- Seals a vacuum valve's turning stem to the outside air. Total helium leak of the valve: at most 1e-8 mbar l/s.
- Datum: the gland's inner end, at 0, which meets a PTFE bush.
- Body bore: 13 mm from 0 to 13 mm, then 14 mm out to the body's face at 25 mm.
- Stem: ground to 7.98 mm, runs right through in its own bushes, turns 90° back and forth.
- An M4 set screw comes in radially at 17 mm.
- A plate lies on the body's face. Its 12 mm hole, 2.5 mm deep, is to be centred by the gland, and the plate keeps the gland in.
- Stock FKM rings to use: 7.5 × 1.5 on the stem, 10.5 × 1.5 in the bore.
- Inside 1e-6 mbar, outside air; 0 to 100 °C.
- Yearly need: 400.

One ring would seal the stem, but it slides all day, so I put two in series, at 7 and 11 mm. Their grooves are 10.35 mm across, which squeezes the 1.5 mm cord by 0.315 mm, or 21%. PFPE grease fills the room between them. The fixed ring sits at 3.5 mm in a 10.6 mm groove, squeezed 20%.

The inner and outer grooves are staggered along the length. That keeps 1.2 mm of wall under the fixed ring and 1.3 mm round the stem rings.

The bore is 8.2 mm, so the stem runs on its bushes and never on the gland. A flare at the inner end leads the stem in.

A groove 4.5 mm wide takes the set screw. The outer collar ends at 24.9 mm, 0.1 mm short of the plate. A nose of 11.97 mm stands 2.4 mm beyond the body's face and centres the plate.

All of it is round, so it is turned, from 316L, and then passivated.

The part in OpenSCAD (millimetres):

```openscad
// Gland.

$fn = 96;
eps = 0.01;

SLIP = 0.03;
END_PLAY = 0.1;
EDGE = 0.3;
BODY_X1 = 61;
LOCK_X = 53;
LEAD_IN = 30;
GLAND_D = 13;
GLAND_X = 36;
MOUTH_D = 14;
SHAFT_D = 8;
GLAND_L = 27.4;
GLAND_BORE = 8.2;
LOCK_D = 12;
LOCK_W = 4.5;
REGISTER_D = 12;
SEAL_GROOVE = 2;
STATIC_AT = 3.5;
STATIC_D = 10.6;
STEM_SEALS_AT = [7, 11];
STEM_SEAL_D = 10.35;

// One diameter of a turned profile, as [r, z], with a chamfer at its start or end.
function step(d, z0, z1, start = 0, end = 0) = [
    if (start > 0) [d / 2 - start, z0],
    [d / 2, z0 + start],
    [d / 2, z1 - end],
    if (end > 0) [d / 2 - end, z1]
];

LOCK_AT = LOCK_X - GLAND_X - LOCK_W / 2;
COLLAR_END = BODY_X1 - GLAND_X - END_PLAY;  // the mounting plate traps the collar
GLAND = concat(
    step(GLAND_D - SLIP, 0, LOCK_AT + LOCK_W, start = 0.5),
    step(MOUTH_D - SLIP, LOCK_AT + LOCK_W, COLLAR_END),
    step(REGISTER_D - SLIP, COLLAR_END, GLAND_L, end = EDGE)
);

function lead_in(wide, narrow) = (wide - narrow) / 2 / tan(LEAD_IN);

// Half section of a ring, in the turned profile.
module ring(bore, outside, z, width) {
    translate([bore / 2, z])
        square([(outside - bore) / 2, width]);
}

// Half section of a flared mouth at z = 0.
module funnel(d, flare = EDGE) {
    h = lead_in(d + 2 * flare, d);
    polygon([
        [0, -eps],
        [d / 2 + flare, -eps],
        [d / 2 + flare, 0],
        [d / 2, h],
        [0, h]
    ]);
}

rotate_extrude()
    difference() {
        polygon(concat([[0, 0]], GLAND, [[0, GLAND_L]]));
        translate([-eps, -eps])
            square([GLAND_BORE / 2 + eps, GLAND_L + 2 * eps]);
        funnel(GLAND_BORE);
        ring(LOCK_D, MOUTH_D, LOCK_AT, LOCK_W);
        ring(STATIC_D, MOUTH_D, STATIC_AT - SEAL_GROOVE / 2, SEAL_GROOVE);
        for (z = STEM_SEALS_AT)
            ring(SHAFT_D, STEM_SEAL_D, z - SEAL_GROOVE / 2, SEAL_GROOVE);
    }
```
